- Carries the pen motor of an egg plotter on two upright rods, and is set and locked in height.
- Datum: the motor's axis and front face; the shaft points forward.
- Motor: NEMA 17, 42.3 mm square, four M3 holes on a 31 mm square, pilot 22 x 2 mm.
- Uprights: 6 mm h9 aluminium, 29.5 mm either side of the axis, 2 mm behind the face. They are available from 32 below the axis to 8 above it.
- Room: a swinging arm passes 17.5 mm in front of the face. A board carrier starts 32 mm behind it. Stay within 30 mm below the axis.
- Load: 4 N, centred about 18 mm behind the face, and 0.19 N m about the axis.
- The motor reaches about 45 °C.
- Yearly need: 100.

The head must slide freely and then stay put, so only one side clamps. The left sleeve is reamed to 6.05 mm and slit 1.2 mm wide; an M3 screw through two ears closes it on its rod before the ears meet. The right sleeve is drilled to 6.1 mm and only guides. Pinching both would need a second screw at every change of height.

The screw stays at 0.15 N m, because the ears are pulled across the printed layers. Its square nut lies in a slot, where it can't turn.

The sleeves are 16 mm long, so the overhanging weight loads their ends with only a few newtons. The plate is 5 mm thick. Two M3 x 8 screws on one diagonal hold the motor; counterbores leave 3.8 mm under the heads, so 4.2 mm of thread enters it. Cheeks beside the motor taper upward.

It is printed in PETG on its front face, with supports in the counterbores and under the sleeves' round outer flanks.

CAD program (OpenSCAD, mm):

```openscad
// Motor plate. Origin on the pen motor's axis, in the plate's front face, 5 mm in front of the motor's front face; Y runs backward, Z up.

$fn = 96;
eps = 0.01;

SLIDE_D = 6.1;  // bores that slide on the rods
SLIT = 0.8;
LEAD_IN = 0.5;
PLAY = 0.2;
MOTOR_W = 42.3;
MOTOR_PITCH = 31;
CRADLE = MOTOR_W / 2 + PLAY;
PILOT_HOLE_D = 22.5;
M3_CLEAR = 3.4;
M3_HEAD_ROOM = 6.2;
MOTOR_SCREW_GRIP = 3.8;
PLATE_CORNER = 2.5;
WASHER_ROOM_D = 7.4;
SQUARE_NUT_W = 8;  // M3, as sold for slotted profiles
SQUARE_NUT_H = 3;
UPRIGHT_X = 29.5;
UPRIGHT_Y = 83.5;
UPRIGHT_BOSS_D = 14;
PLATE_Y = UPRIGHT_Y - UPRIGHT_BOSS_D / 2;
PLATE_T = 5;
PLATE_HALF = 24.5;
PLATE_UP = 22;
PLATE_DOWN = 26.5;
PLATE_CHEEK_L = 14;
PLATE_SLEEVE_Z = -23;
PLATE_SLEEVE_L = 16;
PINCH_OFF = 6.5;
PINCH_EAR = 11.5;
PINCH_SEAT = 5;
PINCH_NUT_AT = 3.4;
PINCH_BORE = 6.05;  // the left sleeve is reamed close and slit wide, so that it grips its rod before the ears meet
PINCH_SLIT = 1.2;
NUT_PLAY = 0.3;
SIDES = [-1, 1];

upright = UPRIGHT_Y - PLATE_Y;

// A closed outline from its right half.
function both_sides(half) =
    concat(half, [for (i = [len(half) - 1 : -1 : 0]) [-half[i][0], half[i][1]]]);

// The cutter for a through hole with a lead-in at both ends.
module bore(d, depth) {
    r = d / 2;
    rotate_extrude()
        polygon([
            [0, -eps], [r + LEAD_IN, -eps], [r + LEAD_IN, 0], [r, LEAD_IN],
            [r, depth - LEAD_IN], [r + LEAD_IN, depth], [r + LEAD_IN, depth + eps], [0, depth + eps]
        ]);
}

// The plate with its cheeks, which taper toward the top.
module cheeks() {
    half = [
        [PLATE_HALF - 1, -PLATE_DOWN],
        [PLATE_HALF, 1 - PLATE_DOWN],
        [PLATE_HALF, PLATE_UP - PLATE_CORNER],
        [PLATE_HALF - PLATE_CORNER, PLATE_UP]
    ];
    sleeve_top = PLATE_SLEEVE_Z + PLATE_SLEEVE_L;
    difference() {
        translate([0, PLATE_CHEEK_L, 0])
            rotate([90, 0, 0])
                linear_extrude(PLATE_CHEEK_L)
                    polygon(both_sides(half));
        rotate([90, 0, 90])
            linear_extrude(2 * PLATE_HALF + 2, center = true)
                polygon([
                    [PLATE_T, PLATE_UP + 1],
                    [PLATE_T, PLATE_UP - PLATE_CORNER],
                    [PLATE_CHEEK_L, sleeve_top],
                    [PLATE_CHEEK_L + 1, sleeve_top],
                    [PLATE_CHEEK_L + 1, PLATE_UP + 1]
                ]);
    }
}

module sleeves() {
    ear_w = UPRIGHT_X + UPRIGHT_BOSS_D / 2 - CRADLE;
    translate([0, 0, PLATE_SLEEVE_Z])
        linear_extrude(PLATE_SLEEVE_L) {
            hull()
                for (side = SIDES)
                    translate([side * UPRIGHT_X, upright])
                        circle(d = UPRIGHT_BOSS_D);
            // ears behind the left sleeve
            translate([-CRADLE - ear_w, upright])
                square([ear_w, PINCH_EAR]);
        }
}

// NEMA 17 seat; the screws' diagonal is counterbored
module motor_holes() {
    rotate([90, 0, 0])
        translate([0, 0, -PLATE_T - eps]) {
            cylinder(d = PILOT_HOLE_D, h = PLATE_T + 2 * eps);
            for (x = SIDES, y = SIDES)
                translate([x * MOTOR_PITCH / 2, y * MOTOR_PITCH / 2, 0])
                    cylinder(d = M3_CLEAR, h = PLATE_T + 2 * eps);
        }
    for (side = SIDES)
        translate([side * MOTOR_PITCH / 2, -eps, side * MOTOR_PITCH / 2])
            rotate([-90, 0, 0])
                cylinder(d = M3_HEAD_ROOM, h = PLATE_T - MOTOR_SCREW_GRIP + eps);
}

// Both sleeves are slit at the back
module rod_hole(side, d, slit) {
    translate([side * UPRIGHT_X, upright, PLATE_SLEEVE_Z]) {
        bore(d, PLATE_SLEEVE_L);
        translate([-slit / 2, 0, -eps])
            cube([slit, PINCH_EAR + eps, PLATE_SLEEVE_L + 2 * eps]);
    }
}

// A screw through the ears pinches the left one, and so locks the height; its square nut lies in a slot
module pinch() {
    nut_w = SQUARE_NUT_W + NUT_PLAY;
    nut_h = SQUARE_NUT_H + NUT_PLAY;
    translate([-UPRIGHT_X, upright + PINCH_OFF, PLATE_SLEEVE_Z + PLATE_SLEEVE_L / 2])
        rotate([0, -90, 0]) {
            translate([0, 0, -UPRIGHT_BOSS_D / 2 - 2])
                cylinder(d = M3_CLEAR, h = UPRIGHT_BOSS_D + 2 + eps);
            translate([0, 0, PINCH_SEAT])
                cylinder(d = WASHER_ROOM_D, h = UPRIGHT_BOSS_D / 2 - PINCH_SEAT + eps);
            translate([-nut_w / 2, -nut_w / 2, -PINCH_NUT_AT - nut_h])
                cube([nut_w, PINCH_EAR, nut_h]);
        }
}

module plate() {
    difference() {
        union() {
            cheeks();
            sleeves();
        }
        translate([-CRADLE, PLATE_T, -CRADLE])
            cube([2 * CRADLE, PLATE_CHEEK_L, 2 * MOTOR_W]);
        motor_holes();
        rod_hole(-1, PINCH_BORE, PINCH_SLIT);
        rod_hole(1, SLIDE_D, SLIT);
        pinch();
    }
}

plate();
```
